We need a support for the circulating pump of a benchtop chiller, 1,500 a year. The pump weighs 0.59 kg and lies with its axis level, 37.6 mm above a shelf.

The datum is the pump's mounting face, on its axis. On one side is the head, 60 mm square, with four M4 screw holes on a square of 46 mm. On the other is the motor, 62 mm long and 44 mm thick. A cable bush, 9 mm wide, stands 3 mm out of the motor, away from the cabinet's rear panel and 20° below level. The pump goes in from the head's side, cable fitted.

The shelf has two M4 threads, 17 mm back under the motor and 26 mm either side of the axis. Their screws are turned from above with the pump in place. The rear panel is 37 mm from the axis.

Dew drips on the support from the cold head.

An angle of 2 mm sheet does this job with one fold: the foot lies on the shelf and the upright takes the pump. It is laser-cut and bent from galvanised steel, whose zinc protects it from the dew.

The upright is 62 mm wide and 68.6 mm high, 1 mm more than the head at the sides and top. The motor passes through a hole of 45 mm. A notch 10 mm wide in the hole's edge lets the cable bush through. Four clinch nuts on the motor's side take the head's screws, so nobody has to hold a nut behind the plate.

The foot reaches back 26 mm under the motor. Its screws lie 26 mm off the axis and the motor's side at 22, so a 6 mm screwdriver passes beside it.

Even with the pump's 5.7 N acting at the motor's middle, 31 mm out, the upright sees 177 N·mm / 9.2 mm³ = 19 MPa beside hole and notch.

The model, in CadQuery:

```python
"""Pump bracket. The origin lies on the shelf, 37.6 mm straight below the brief's datum; X points to the pump's head, Y to the rear panel."""

import cadquery as cq

T = 1.2  # panels, frames, deck and tank; inside bend radius one thickness
THICK = 2  # base, shelf and brackets
CLEAR = {3: 3.4, 4: 4.8, 5: 5.5}
CLINCH = {3: (4.2, 6.3, 1.5), 4: (5.4, 7.9, 2), 5: (6.4, 8.7, 2), 6: (8.7, 11, 4)}  # clinch nuts: hole, body, height
HEIGHT = 536
CEILING = HEIGHT - T
TANK_H = 240
FOAM = 20
WELD_FLANGE, STOP_NUT_H = 1, 3.2  # a weld stud's flange, and the nut under it against which the rim is drawn
GASKET_GAP = WELD_FLANGE + STOP_NUT_H
TANK_TOP = CEILING - GASKET_GAP
TANK_Z = TANK_TOP - TANK_H
SHELF_Z = TANK_Z - T - FOAM
PUMP_FOOT = 26
PUMP_Z, PUMP_HEAD, PUMP_HOLES, PUMP_MOTOR_D = 307, 60, 46, 44
LEAD_BUSH = 3
PUMP_GAUGE, PUMP_FOOT_PITCH = 17, 52

axis_z = PUMP_Z - SHELF_Z  # the pump's axis above the shelf
top = axis_z + PUMP_HEAD / 2 + 1

# folded sheet: inside bend radius one thickness
bracket = (
    cq.Workplane("XZ")
    .polyline([(-PUMP_FOOT, 0), (0, 0), (0, top), (-THICK, top), (-THICK, THICK), (-PUMP_FOOT, THICK)])
    .close()
    .extrude(PUMP_HEAD / 2 + 1, both=True)
    .edges(cq.selectors.NearestToPointSelector((-THICK, 0, THICK)))
    .fillet(THICK)
    .edges(cq.selectors.NearestToPointSelector((0, 0, 0)))
    .fillet(2 * THICK)
)

pump_face = cq.Workplane("YZ", origin=(0, 0, axis_z))
motor = pump_face.circle((PUMP_MOTOR_D + 1) / 2).extrude(2 * THICK, both=True)
lead = (
    pump_face.transformed(rotate=(0, 0, 200))
    .center(PUMP_MOTOR_D / 2, 0)
    .rect(2 * (LEAD_BUSH + 1), 10)
    .extrude(2 * THICK, both=True)
)  # lets the leads' bush pass
nuts = (
    pump_face.rarray(PUMP_HOLES, PUMP_HOLES, 2, 2)
    .circle(CLINCH[4][0] / 2)
    .extrude(2 * THICK, both=True)
)
screws = (
    cq.Workplane("XY")
    .pushPoints([(-PUMP_GAUGE, PUMP_FOOT_PITCH / 2), (-PUMP_GAUGE, -PUMP_FOOT_PITCH / 2)])
    .circle(CLEAR[4] / 2)
    .extrude(2 * THICK, both=True)
)

result = bracket.cut(motor).cut(lead).cut(nuts).cut(screws)
```
